The electronics in a spraying drone's nose need a removable lid that keeps out rain and the hose. Datum: the deck's top surface on the centreline, y rearward from the machine's middle, z up, in mm. The lower edge meets a box whose seam runs through (0, −314, −42), (±104, −303, −42), (±120, −272, −23) and (±123, −203, 0). A foam seal lies on the box's rim, and crosses behind the electronics at y = −183.5. Behind that the lid continues over the deck to y = −123, where a tank cover begins 2 mm further on. M3 pillars end at (±49, −293, −10), (±98, −256, 0), (±95, −207, 20) and (±138, −136, 30). It meets propeller wash, sun and pesticide. 400 are needed a year.

A thermoformed lid would need a cheaper tool, but it can't form the inner wall and screw seats that this one needs. I injection mould it in ASA, which stands up to sun, with a 2.5 mm wall.

The sides lean in by 7°, which gives draft, and the top is a shallow dome of 600 mm radius that sheds water. The lower edge follows the seam and presses on the foam. Where the lid runs on over the deck there is no outer edge to seal, so an inner wall comes down at y = −183.5 and closes the ring. It is 1.6 mm thick at its foot and, with its draft, 2.4 mm at the roof. That is nearly the roof's own 2.5 mm, so a sink line will show on top, which does the seal no harm.

Eight hollow bosses reach down to the pillars. The screws sit at the bottom of these wells, on 2.5 mm of plastic, so the pillars set the height of the lid and with it the squeeze of the seal. But the six front wells stand over the sealed bay, and hold water above 3.4 mm holes that plain screw heads don't seal. So each of these six screws gets an EPDM washer, 3 × 6 × 1 mm, under its head. It fits the well's 6.4 mm floor, and leaves 4.5 mm of an M3 × 8 screw in the pillar. The two rear wells stand outside the seal and need none.

CAD program (build123d, mm):

```python
"""Canopy. Here z counts from the ground; the deck's top, the brief's datum, lies at DECK_Z = 550."""

import math
from collections import namedtuple
from build123d import *

ARM_Z = 512  # height of the arm axes
SIDES = (1, -1)
BEAM_H = 72
PLATE_T = 2
DECK_Z = ARM_Z + BEAM_H / 2 + PLATE_T
STUD_D = 18
STUD_PITCH = 1.5
PORT_D = 9.73
PORT_PITCH = 0.907
SHELL_WALL, SHELL_ROUND = 2.5, 5
BULKHEAD_X, BULKHEAD_Y, BULKHEAD_T = 121, -183.5, 1.6  # where the canopy overhangs the beam, a wall of it carries on the seal
CANOPY_BACK = -123
SEAM = [(0, -314, 508), (104, -303, 508), (120, -272, 527), (123, -203, DECK_Z)]
FLARE = [(120, -207, DECK_Z), (157, -152, DECK_Z), (157, CANOPY_BACK, DECK_Z)]
CROWN_R, CROWN_AT = 600, (0, -13, 23)
SHOULDER = (100, 603, 24)  # where the canopy's shoulders start, and their slope
CANOPY_LEAN = 7
BOARD_T = 2
BOARD_Z = 466
COLUMN_H, TRAY_T = 50, 2
TRAY_Z = BOARD_Z + BOARD_T + COLUMN_H
CANOPY_SCREWS = [(s * x, y, h) for x, y, h in ((49, -293, 20), (98, -256, 30), (95, -207, 50)) for s in SIDES]  # with their standoffs' heights
DECK_SCREW = (138, -136, 30)  # and the pair that stands on the deck
PITCH = {3: 0.5, 4: 0.7, 5: 0.8, 6: 1.0, STUD_D: STUD_PITCH, PORT_D: PORT_PITCH}
CLEAR = {3: 3.4, 4: 4.5, 5: 5.5, 6: 6.6}
RUN_OUT = 3  # pitches drilled past a blind thread
UP = (0, 0, 1)
BASE = (Align.CENTER, Align.CENTER, Align.MIN)
Bore = namedtuple("Bore", "at along d depth kind", defaults=("plain",))  # kind: plain, reamed, tapped (through) or blind (tapped)


def drill(bores):
    """Cuts holes into the part that is being built; threads are plain, at their major diameter."""
    for b in bores:
        with Locations(Plane(b.at, z_dir=b.along)):
            Cylinder(b.d / 2, b.depth, align=BASE, mode=Mode.SUBTRACT)
            if b.kind == "blind":
                Cylinder((b.d - PITCH[b.d]) / 2, b.depth + RUN_OUT * PITCH[b.d], align=BASE, mode=Mode.SUBTRACT)


def outline(points):
    """The corners of a polygon, anticlockwise."""
    area = sum(a[0] * b[1] - b[0] * a[1] for a, b in zip(points, [*points[1:], points[0]]))
    return list(points) if area > 0 else list(points)[::-1]


def facet(a, b, lean, inset):
    """The plane through the seam from a to b that leans in by so many degrees upward (downward if negative); its normal points out."""
    run = Vector(b) - Vector(a)
    out = Vector(run.Y, -run.X, 0).normalized()
    normal = run.cross(Vector(0, 0, 1) - out * math.tan(math.radians(lean))).normalized()
    return Plane(Vector(a) - normal * inset, z_dir=normal)


def trim(points, leans, inset):
    """Cuts the part that is being built back to the facets along a seam, on both sides."""
    for a, b, lean in zip(points, points[1:], leans):
        split(bisect_by=facet(a, b, lean, inset), keep=Keep.BOTTOM)
        split(bisect_by=facet((-b[0], *b[1:]), (-a[0], *a[1:]), lean, inset), keep=Keep.BOTTOM)


def under_seam(rise=0, reach=400):
    """All that lies below the canopy's lower edge, or so much higher."""
    with BuildPart() as part:
        with BuildSketch(Plane.YZ):
            with Locations((0, rise)):
                Polygon(*outline([(-reach, SEAM[1][2]), *(p[1:] for p in SEAM[1:]), (0, DECK_Z), (0, DECK_Z - reach / 2), (-reach, DECK_Z - reach / 2)]), align=None)
        extrude(amount=reach, both=True)
    return part.part


def canopy_form(inset):
    parts = []
    for points in (SEAM, FLARE):
        with BuildPart() as part:
            with Locations((0, -240, 495)):
                Box(400, 240, 140, align=BASE)
            with Locations(CROWN_AT):
                Sphere(CROWN_R - inset, rotation=(0, 90, 180), mode=Mode.INTERSECT)
            trim(points, [CANOPY_LEAN] * 3, inset)
            split(bisect_by=facet(FLARE[-1], (0, CANOPY_BACK, DECK_Z), 2, inset), keep=Keep.BOTTOM)
            x, z, slope = SHOULDER
            trim([(x, -400, z), (x, 0, z)], [90 - slope], inset)
            if points is FLARE:
                split(bisect_by=Plane.XZ.offset(-FLARE[0][1] + 8), keep=Keep.BOTTOM)
        parts.append(part.part)
    form = (parts[0] + parts[1]).solid()
    return form.fillet(SHELL_ROUND - inset, [e for e in form.edges() if e.center().Z > SEAM[0][2]])


CANOPY_SEATS = [*((x, y, TRAY_Z + TRAY_T + h) for x, y, h in CANOPY_SCREWS), *((s * DECK_SCREW[0], DECK_SCREW[1], DECK_Z + DECK_SCREW[2]) for s in SIDES)]

with BuildPart() as bosses:
    with Locations(*CANOPY_SEATS):
        Cone(5.2, 6, 30, align=BASE)
    for z, half in ((DECK_Z, BULKHEAD_T / 2), (DECK_Z + 55, BULKHEAD_T / 2 + 0.5)):
        with BuildSketch(Plane.XY.offset(z)):
            for s, mode in zip(SIDES, (Mode.ADD, Mode.SUBTRACT)):
                with Locations((0, BULKHEAD_Y + s * half)):
                    RectangleRounded(2 * (BULKHEAD_X + s * half), 80, 2 + s * half, align=(Align.CENTER, Align.MAX), mode=mode)
            split(bisect_by=Plane.XZ.offset(-SEAM[-1][1]), keep=Keep.BOTTOM)
    loft()
    add(canopy_form(1), mode=Mode.INTERSECT)
with BuildPart() as canopy:
    add(canopy_form(0))
    add(canopy_form(SHELL_WALL), mode=Mode.SUBTRACT)
    add(under_seam(), mode=Mode.SUBTRACT)
    add(bosses.part)
    with Locations(*((x, y, z + SHELL_WALL) for x, y, z in CANOPY_SEATS)):
        Cone(3.2, 3.9, 30, align=BASE, mode=Mode.SUBTRACT)
    drill([Bore(at, UP, CLEAR[3], SHELL_WALL) for at in CANOPY_SEATS])  # over the bay, EPDM washers under the screw heads seal these

result = canopy.part
```
